- Hollow pivot on one side of a robot's tilting wrist body; a drive shaft turns inside it.
- Datum: wrist centre, heights outward along the tilt axis.
- Wrist body: side face at 45, Ø46 bore, six M4 threads on Ø58.
- Pivot bearing, 70 × 90 × 10, from 50 to 60; its outer ring sits in the fork.
- Inside: two 15 × 32 × 9 shaft bearings, at 30 to 39 and 50 to 59, clamped from the outer end.
- A 22 × 32 × 7 shaft seal, from 21 to 28, keeps gear grease in.
- Load: about 500 N radial from the tool load, swinging ±110°.
- 500 a year.

Everything here is round and on one axis, and what matters is that the outer journal and the inner bearing bore run true to each other. I turn both in one chucking, from C45.

The journal is 70.02 mm, a light press for the bearing's inner ring, against a Ø75 flange that also seats on the wrist body. A spigot 0.04 mm under the Ø46 bore centres the part and leaves a 7 mm wall around the bearings.

The bore is Ø32 from both ends, with a 2 mm lip of Ø27 between. Its outer side stops the shaft bearings, its inner side the seal. The seal's lip runs on the shaft side, so the trunnion needs no hardened surface. Six 4.5 mm holes pass through journal and flange, with 3.8 mm of metal left outside them. The surface is blackened, which doesn't disturb the fits.

The part in FreeCAD (millimetres):

```python
"""Trunnion."""

from math import cos, radians, sin
import FreeCAD as App
import Part
from FreeCAD import Vector

PLAY = 0.04  # comes off every pilot and shaft that is pushed in by hand
BEARING_FIT = 0.02  # interference of a pressed bearing ring or pin
LEAD = 0.5  # lead-in chamfer
CLEARANCE = {3: 3.4, 4: 4.5, 5: 5.5, 6: 6.6, 8: 9, 10: 11, 12: 13.5}
Z = Vector(0, 0, 1)


def polar(radius, angle):
    return radius * cos(radians(angle)), radius * sin(radians(angle))


def circle(diameter, count, start=0):
    """The places on a pitch circle."""
    return tuple(polar(diameter / 2, start + 360 * k / count) for k in range(count))


def outline(points):
    """A face in the xz plane through corners (x, z, r): r < 0 chamfers the corner."""
    corners = []
    for before, here, after in zip(points[-1:] + points[:-1], points, points[1:] + points[:1]):
        p = Vector(here[0], 0, here[1])
        if len(here) > 2:
            a = (Vector(before[0], 0, before[1]) - p).normalize()
            b = (Vector(after[0], 0, after[1]) - p).normalize()
            corners += [p - a * here[2], p - b * here[2]]
        else:
            corners.append(p)
    return Part.Face(Part.makePolygon(corners + corners[:1]))


def turned(profile):
    """A body of revolution through corners (diameter, height)."""
    half = outline([(d / 2, z, *r) for d, z, *r in profile])
    return half.revolve(Vector(0, 0, 0), Z, 360)


CHEEK_FLOOR = 60
SUPPORT_BEARING = (70, 90, 10)
TILT_SIDE = 45
TRUNNION_SPIGOT = 46
MITRE_BACK = 28
MITRE_HUB = 22
CROSS_SEAL = (MITRE_HUB, 32, 7)  # DIN 3760, in the trunnion's nose and on the gear's hub: it keeps the gears' grease in
BEARING_SHIM = 1  # under each bearing cap, picked from 0.9 to 1.4 in steps of 0.05: the cap nips the outer rings by up to 0.05, and the shaft has no end float
SMALL_BEARING = (15, 32, 9)
BEARINGS_END = CHEEK_FLOOR - BEARING_SHIM
BEARING_SEATS = (30, BEARINGS_END - SMALL_BEARING[2])
LIP = 27
BEARING_BORE = [(SMALL_BEARING[1], CHEEK_FLOOR, -LEAD), (SMALL_BEARING[1], BEARING_SEATS[0]), (LIP, BEARING_SEATS[0])]
TRUNNION_END = MITRE_BACK - CROSS_SEAL[2]
SEAL_BORE = [(LIP, MITRE_BACK), (CROSS_SEAL[1], MITRE_BACK), (CROSS_SEAL[1], TRUNNION_END, -LEAD)]
TRUNNION = [(TRUNNION_SPIGOT - PLAY, TRUNNION_END, -1), (TRUNNION_SPIGOT - PLAY, TILT_SIDE), (75, TILT_SIDE, -LEAD), (75, CHEEK_FLOOR - SUPPORT_BEARING[2]),
            (SUPPORT_BEARING[0] + BEARING_FIT, CHEEK_FLOOR - SUPPORT_BEARING[2]), (SUPPORT_BEARING[0] + BEARING_FIT, CHEEK_FLOOR, -LEAD), *BEARING_BORE, *SEAL_BORE]
TRUNNION_HOLES = [Part.makeCylinder(CLEARANCE[4] / 2, CHEEK_FLOOR - TILT_SIDE + 2, Vector(x, y, TILT_SIDE - 1)) for x, y in circle(58, 6)]

result = turned(TRUNNION).cut(TRUNNION_HOLES)
Part.show(result)
```
